A robotic mower's electronics sit in a plastic tub under a screwed lid, and this part keeps rain and a garden hose's jet (IPX5) out of the joint. The tub's rim has a groove 4.4 mm wide and 2.6 mm deep, with floor corners of 0.8 mm radius. Its centreline is a rectangle of 390.6 x 231.6 mm, with corner radii of 61.8 mm at the two front corners and 23.8 mm at the rear. The lid closes flat on the rim with 18 screws, but may lift by 0.2 mm between them. The joint is opened only for service, and must then seal again after years outdoors. We need 20,000 a year.

The groove fixes the path, so what is left to choose is the section and the rubber. I take a round cord of 3.4 mm. Closed, it is squeezed by 0.8 mm, or 24%; where the lid lifts by 0.2 mm, 18% remains. Its area of 9.1 mm² fills about four fifths of the groove, so the rubber has somewhere to go and the lid can close flat.

EPDM stands weather and keeps its spring. I want it soft, about 50 Shore A, because a plastic lid has to squeeze nearly 1.2 m of it.

It is pressed as an endless ring in its final shape, between two like plates that part at the cord's middle. There is no glued joint to leak, and the cord lies in the tight rear corners without pulling out while the lid is lowered.

The model, in CadQuery:

```python
"""Lid seal."""

import cadquery as cq

TUB_FRONT, TUB_REAR, TUB_HALF, TUB_R = -305, 82, 114, (60, 22)
CORD_D = 3.4
GROOVE_AT = 1.8


def plan(x0, x1, half, z, front_r, rear_r):
    """A rectangle with round corners, level at height z."""
    return (
        cq.Workplane("XY", origin=(0, 0, z))
        .moveTo(x0 + front_r, -half)
        .lineTo(x1 - rear_r, -half)
        .tangentArcPoint((rear_r, rear_r))
        .lineTo(x1, half - rear_r)
        .tangentArcPoint((-rear_r, rear_r))
        .lineTo(x0 + front_r, half)
        .tangentArcPoint((-front_r, -front_r))
        .lineTo(x0, front_r - half)
        .tangentArcPoint((front_r, -front_r))
        .close()
    )


def tub_plan(grow, z):
    return plan(TUB_FRONT - grow, TUB_REAR + grow, TUB_HALF + grow, z, TUB_R[0] + grow, TUB_R[1] + grow)


path = tub_plan(GROOVE_AT, 0)
seal = (
    cq.Workplane("YZ", origin=(TUB_FRONT + TUB_R[0], -TUB_HALF - GROOVE_AT, 0))
    .circle(CORD_D / 2)
    .sweep(path)
)

result = seal
```
